Four parallel bars join the two end plates of a robot's upper arm; you have one bar to design, and we'll make eight a year.

The plates are 28 mm thick and their outer faces are 332 mm apart. Each will be bored to suit your bar, 25 mm deep from its inner face, with a 6 mm pin across at half that depth. We bond the bars in with epoxy and drive the pins before it sets. The bars stand at ±23 and ±44 mm from the arm's middle.

When the arm's base motor peaks, the cage is twisted with 600 N m. Worked down to one bar, that is 99 N m of twist and 157 N m of bending where it enters the plate. Rated torque gives a third of this. Weight counts, as the arm hangs out from a wall. Rain, salt air.

Bending at the plate sets the diameter. At 20 mm, 157 N m gives 200 MPa and the twist 63 MPa of shear, together about 230. Drawn 6061-T6 yields from 240, so it holds, though with little to spare; rated torque leaves plenty. At 18 mm the bending alone would reach 274 MPa and the bar would yield. Steel would weigh nearly three times as much.

A round bar suits a bored socket and resists twist equally all round. It is cut from drawn stock and faced.

Each socket leaves a 3 mm floor, so the length from floor to floor is 332 - 6 = 326 mm. A cross hole sits 12.5 mm from each end, reamed to 5.98 mm so that the 6 mm pin grips. Both are made in one jig, which keeps them parallel. The bar is anodised, but its ends stay bare for the adhesive.

The model, in OpenSCAD:

```openscad
// Upper arm bar.

$fn = 96;

EDGE = 0.5;  // lead-in of bores, spigots and shaft ends
DOWEL_GRIP = 0.02;
UPPER_CAGE = [48, 380];
PLATE_THICK = 28;
BAR_D = 20;
BAR_SEAT = 25;
BAR_PIN = 6;
eps = 0.1;

module link_bar(ends) {
    radius = BAR_D / 2;
    length = ends[1] - ends[0] - 2 * (PLATE_THICK - BAR_SEAT);

    difference() {
        rotate_extrude()
            polygon([
                [0, 0],
                [radius - EDGE, 0],
                [radius, EDGE],
                [radius, length - EDGE],
                [radius - EDGE, length],
                [0, length]
            ]);

        for (z = [BAR_SEAT / 2, length - BAR_SEAT / 2])
            translate([0, 0, z])
                rotate([0, 90, 0])
                    cylinder(d = BAR_PIN - DOWEL_GRIP, h = BAR_D + 2 * eps, center = true);
    }
}

link_bar(UPPER_CAGE);
```
